Design the inner end fitting of a drone's folding arm. Axes: x outward along the arm, y toward the side it folds to, z along the hinge pin.
- Hinge: 10 mm pin at x = 0, y = 22, in two bought bushes, 12 mm outside and 12 long with 1 mm flanges. The fork's cheeks have inner faces at z = ±24.1, are 6.9 mm thick, and end at x = 48 from y = −33 to 12, which is the open stop; below that they reach x = 52.
- Arm: carbon tube 50 × 45 mm, centred on x, starting at x = 55.
- Latch: a lever pivots at (43, −44). Its screw presses inward along x with 0.6 kN at y = −45.2. Shut, it rests at y = −34.5; its catch hooks a lip ending at x = 135, y = −30.5.
- A 5 × 16 mm switch at x = 81 faces the lever.
- A 17.5 mm cable loom enters the tube past the pin and slides as the arm folds.
- Load: 340 N along z at x = 768.
- All four corners, left and right: 120,000 a year.

With 120,000 a year and four corners, one shape should fit everywhere. The root is alike above and below its middle plane, so turning it over makes the other hand. It is die-cast in A380; only the tube's seat, the tongue's faces and the holes are machined.

The load makes 340 × 0.768 = 260 N m at the pin. The tongue is 46 mm wide, as much as the fork allows once the bush flanges are on, leaving 0.1 mm a side. The bushes' middles are then 34 mm apart and carry at most 7.7 kN each, or 64 MPa.

The tongue's faces can't stay as cast, though: a casting this wide varies by about ±0.25 mm, more than the 0.2 mm of play in all, and would jam in the fork. So the casting has 0.5 mm more on each face, and both are milled to 46 mm. The bush bore is chamfered by 0.5 mm at both mouths: a sharp one could hold the fillet under a bush's flange off its seat.

A 7 mm flange reaches z = ±31, so it lands on both cheeks. The tube is bonded in a 50.2 mm bore, 53 mm long, with two cross dowels. The latch's screw would dent cast aluminium, so it bears on a pressed-in hardened pin. Nine pockets core out the tongue. The cable way is flared where the loom slides. A rib along the socket stops the lever, holds the switch and runs on as the lip.

CAD program (CadQuery, mm):

```python
"""Arm root."""

from math import radians, tan
import cadquery as cq

DRAFT = 1
PIN_Y = 22
BUSH_D = 12
KNUCKLE_R = 13
FORK_OUT = 31
FORK_END = 48
TONGUE, ROOT_FLANGE, ROOT_END = 23, 55, 108
SOCKET_D = 50.2
ROOT_DOWEL, DOWEL_HOLE = 96, 5.1
LEVER_AT = (43, -44)
LEVER_RIM = 9.5
STUD_Y = -1.2
STUD_WALL = (34, 42)
ANVIL_D = 5
ANVIL_SEAT = 4.97
ANVIL_AT = (ROOT_FLANGE - ANVIL_D / 2, LEVER_AT[1] + STUD_Y)
SENSOR_X = 81
SENSOR_D = 5
SENSOR_LENGTH = 16
RIB_Y = LEVER_AT[1] + LEVER_RIM  # the arm's rib, on which the shut lever stops
KEEPER_END = 92.2
KEEPER_Y = 13.5


def rounded(width, height, r):
    return cq.Sketch().rect(width, height).vertices().fillet(r)


def tube_socket():
    """The bonded seat of the arm tube, with its lead-in."""
    r = SOCKET_D / 2
    points = [(ROOT_FLANGE, 0), (ROOT_FLANGE, r), (ROOT_END - 0.8, r), (ROOT_END, r + 0.8), (ROOT_END, 0)]
    return cq.Workplane("XY").polyline(points).close().revolve(360, (0, 0, 0), (1, 0, 0))


def root_pockets():
    top, floor = PIN_Y + KNUCKLE_R + 1.5, PIN_Y - KNUCKLE_R + 3
    return [
        cq.Workplane("XZ", origin=((x0 + x1) / 2, top, z))
        .placeSketch(rounded(x1 - x0, 11, 1.5))
        .extrude(top - floor, taper=1.2)
        for x0, x1 in ((8.3, 21), (23.5, 35), (37.5, 51))
        for z in (-13, 0, 13)
    ]


def keeper():
    """The rib along the tube's socket runs on as the tongue that the catch hooks"""
    start, end, under, fall = FORK_END + 2, LEVER_AT[0] + KEEPER_END, LEVER_AT[1] + KEEPER_Y, tan(radians(0.6))
    side = [
        (start, RIB_Y + (start - LEVER_AT[0] - STUD_WALL[0]) * fall),
        (end, RIB_Y + (KEEPER_END - STUD_WALL[0]) * fall),
        (end, under - 0.1),
        (end - 6, under),
        (ROOT_END + 1, -28.8),
        (ROOT_END - 1.5, -27),
        (start, -27),
    ]
    rib = cq.Workplane("XY").polyline(side).close().extrude(7, both=True)
    rib = rib.edges("|Z").edges(">X").edges("<Y").fillet(1)
    return rib.intersect(cq.Workplane("YZ", origin=(start, -30, 0)).rect(20, 9.4).extrude(end - start, taper=0.6))


def way(y, z):
    """A section (y, z) of the loom's way."""
    low = -3.5 - z
    return (
        cq.Sketch()
        .polygon([(y, -z), (y, z), (low, z), (low, -z), (y, -z)])
        .vertices(">X").fillet(5)
        .reset()
        .vertices("<X").fillet(15)
    )


near, far = PIN_Y - KNUCKLE_R, PIN_Y + KNUCKLE_R

tongue = (
    cq.Workplane("XY")
    .polyline([(FORK_END + 1, near - 1), (FORK_END + 1, far + 0.7), (-KNUCKLE_R, far - 0.2), (-KNUCKLE_R, near + 0.2)])
    .close()
    .extrude(TONGUE, both=True)
    .edges("|Z").edges("<X").fillet(12.7)
)

gusset = (
    cq.Workplane("XY", origin=(0, 0, 17))
    .polyline([(6, near + 1), (FORK_END + 1, near + 1), (FORK_END + 1, -24)])
    .close()
    .extrude(TONGUE - 17)
    .intersect(
        cq.Workplane("XZ")
        .polyline([(-2, 19.5), (FORK_END + 10, 18.3), (FORK_END + 10, 30), (-2, 30)])
        .close()
        .extrude(40, both=True)
    )
)

flange = (
    cq.Workplane("YZ", origin=(FORK_END, (far + 1 - 31) / 2, 0))
    .placeSketch(rounded(far + 1 + 31, 2 * FORK_OUT, 7))
    .extrude(ROOT_FLANGE - FORK_END, taper=2)
)

tip, saddle = ANVIL_AT[1] - 4.5, ROOT_FLANGE - 0.8
nose = (
    cq.Workplane("YZ", origin=(FORK_END, (tip - 28) / 2, 0))
    .placeSketch(rounded(-28 - tip, 25, 1))
    .extrude(ROOT_FLANGE + 2 - FORK_END, taper=DRAFT)
)
room = (
    cq.Workplane("XY")
    .polyline([
        (60, -30.5),
        (saddle, -31),
        (saddle, ANVIL_AT[1] + 0.5),
        (ANVIL_AT[0], ANVIL_AT[1] - 1),
        (ANVIL_AT[0], tip - 1),
        (60, tip - 1),
    ])
    .close()
    .extrude(9, both=True)
    .intersect(cq.Workplane("ZY", origin=(60, -40, 0)).rect(17, 40).extrude(60 - FORK_END, taper=DRAFT))
)

barrel_profile = (
    cq.Sketch()
    .polygon([
        (ROOT_FLANGE, 0),
        (ROOT_END, 0),
        (ROOT_END, 28.4),
        (ROOT_FLANGE + 2, 29.3),
        (ROOT_FLANGE, 30.5),
        (ROOT_FLANGE, 0),
    ])
    .vertices(cq.selectors.NearestToPointSelector((ROOT_FLANGE + 2, 29.3, 0))).fillet(2)
    .reset()
    .vertices(cq.selectors.NearestToPointSelector((ROOT_END, 28.4, 0))).fillet(1)
    .reset()
)
barrel = cq.Workplane("XY").placeSketch(barrel_profile).revolve(360, (0, 0, 0), (1, 0, 0))

body = (
    tongue.union(gusset)
    .union(gusset.mirror("XY"))
    .union(flange)
    .union(nose.cut(room))
    .union(barrel)
    .union(keeper())
    .cut(tube_socket())
)

# flared where the loom slides as the arm folds
loom_way = (
    cq.Workplane("YZ", origin=(FORK_END - 0.5, 0, 0))
    .placeSketch(
        way(near - 1.4, 17.6),
        way(near + 3, 18).moved(cq.Location(cq.Vector(0, 0, ROOT_FLANGE - FORK_END + 1))),
    )
    .loft(ruled=True)
)
body = body.cut(loom_way)

for pocket in root_pockets():
    body = body.cut(pocket)

root_core = cq.Workplane("YZ", origin=(FORK_END, -29.8, 0)).circle(2.5).extrude(9, taper=4)

# the bush bore, its lower mouth chamfered like its upper one
r = BUSH_D / 2
bush_bore = (
    cq.Workplane("XZ", origin=(0, PIN_Y, 0))
    .polyline([
        (0, -TONGUE),
        (r + 0.5, -TONGUE),
        (r, 0.5 - TONGUE),
        (r, TONGUE - 0.5),
        (r + 0.5, TONGUE),
        (0, TONGUE),
    ])
    .close()
    .revolve(360, (0, 0, 0), (0, 1, 0))
)

dowel_holes = cq.Workplane("XZ", origin=(ROOT_DOWEL, 0, 0)).circle(DOWEL_HOLE / 2).extrude(35, both=True)
sensor_hole = cq.Workplane("XZ", origin=(SENSOR_X, RIB_Y, 0)).circle((SENSOR_D + 0.1) / 2).extrude(-SENSOR_LENGTH)
anvil_hole = cq.Workplane("XY", origin=(*ANVIL_AT, 0)).circle(ANVIL_SEAT / 2).extrude(13, both=True)

result = body.cut(root_core).cut(bush_bore).cut(dowel_holes).cut(sensor_hole).cut(anvil_hole)
```
